This housing carries the sprocket shaft of a tracked mower outside the body's 3 mm side wall. All distances run outward from the wall's outer face. A 6004 bearing (42 × 12 mm) stands at 10 to 22 mm and must be free to float; a 6205 (52 × 15 mm) stands at 63 to 78 mm and must locate the shaft both ways. Both bearings go in from the outer end, already on the shaft, whose collar between them is 31.5 mm across. The housing must centre itself in the wall's 50.3 mm hole and in a 50 mm recess, 4 mm deep, in the gear case behind. Four M8 bolts on an 86 mm circle pass through to the gear case. The sprocket hub begins at 91 mm. Track pull reaches 2,550 N at 109 mm. Expect mud and hosing; both bearings are the sealed kind, 2RS. Make 2,000 a year.

Both seats must share one axis, so they are bored in a single chucking. Aluminium 6061-T6 turns fast and is light, and 2,000 a year does not demand a casting.

A 6 mm spigot passes through the wall and 3 mm into the gear case, so one diameter centres all three. The flange is 106 × 10 mm and the barrel 64 mm across. At the flange the track pull bends the barrel with 2,550 × 0.099 = 252 N m, about 12 MPa.

The 6205 is a press fit between a shoulder at 63 mm and a circlip at 78 mm. The 6004's seat is 0.02 mm loose, with 1 mm of seat to spare at each end, so heat and tolerances cannot load the pair. Between them the bore opens to 44 mm, which lets the smaller bearing through without scraping. The barrel ends at 85 mm, 6 mm short of the hub. Its mouth has no seal of its own, so the 6205's rubber lips alone face the mud and the hose.

CAD program (FreeCAD, mm):

```python
"""Bearing housing. The 6205 is pressed in and located; the 6004 passes through the relief and floats in its seat."""

import FreeCAD as App
import Part
from FreeCAD import Vector

CLEAR = {3: 3.4, 4: 4.5, 5: 5.5, 6: 6.6, 8: 9, 10: 11}
B6004 = (20, 42, 12, 27)
B6205 = (25, 52, 15, 33.6)
TIGHT, SLIDING = 0.012, 0.02  # on the diameter: k5 shafts and N7 housings, and the H7 seat of a floating ring
DRIVE_BOLT_R = 43
HOUSING_D, HOUSING_L, FLANGE_D, FLANGE_T, SPIGOT_D, SPIGOT_L, HOUSING_THROAT = 64, 85, 106, 10, 50, 6, 37
INNER_SEAT, OUTER_SEAT, HOUSING_RELIEF, BEARING_FLOAT = 10, 63, 44, 1


def section(points):
    """Half the section of a round piece, as (radius, z)."""
    corners = [Vector(r, 0, z) for r, z in points]
    return Part.Face(Part.makePolygon(corners + corners[:1]))


CLIP_52 = (55, 2.15)

small, large, clip = (B6004[1] + SLIDING) / 2, (B6205[1] - TIGHT) / 2, OUTER_SEAT + B6205[2]
relief, mouth, floor = HOUSING_RELIEF / 2, INNER_SEAT + B6004[2] + BEARING_FLOAT, INNER_SEAT - BEARING_FLOAT
housing = section([(HOUSING_THROAT / 2, -SPIGOT_L), (SPIGOT_D / 2 - 0.5, -SPIGOT_L), (SPIGOT_D / 2, 0.5 - SPIGOT_L), (SPIGOT_D / 2, 0), (FLANGE_D / 2, 0), (FLANGE_D / 2, FLANGE_T - 0.5), (FLANGE_D / 2 - 0.5, FLANGE_T),
                   (HOUSING_D / 2, FLANGE_T), (HOUSING_D / 2, HOUSING_L - 1), (HOUSING_D / 2 - 1, HOUSING_L), (large + 1, HOUSING_L), (large, HOUSING_L - 1), (large, clip + CLIP_52[1]),
                   (CLIP_52[0] / 2, clip + CLIP_52[1]), (CLIP_52[0] / 2, clip), (large, clip), (large, OUTER_SEAT), (relief + 0.5, OUTER_SEAT), (relief, OUTER_SEAT - 0.5),
                   (relief, mouth + 3), (small, mouth), (small, floor), (HOUSING_THROAT / 2, floor)]).revolve(Vector(0, 0, 0), Vector(0, 0, 1), 360)

# the root of the barrel on the flange
root = [e for e in housing.Edges if isinstance(e.Curve, Part.Circle)
        and abs(e.Curve.Radius - HOUSING_D / 2) < 1e-4 and abs(e.Curve.Center.z - FLANGE_T) < 1e-4]
housing = housing.makeFillet(1.5, root)

hole = Part.makeCylinder(CLEAR[8] / 2, FLANGE_T + 2, Vector(DRIVE_BOLT_R, 0, -1))
for k in range(4):
    housing = housing.cut(hole.rotated(Vector(0, 0, 0), Vector(0, 0, 1), 90 * k))

result = housing
Part.show(result)
```
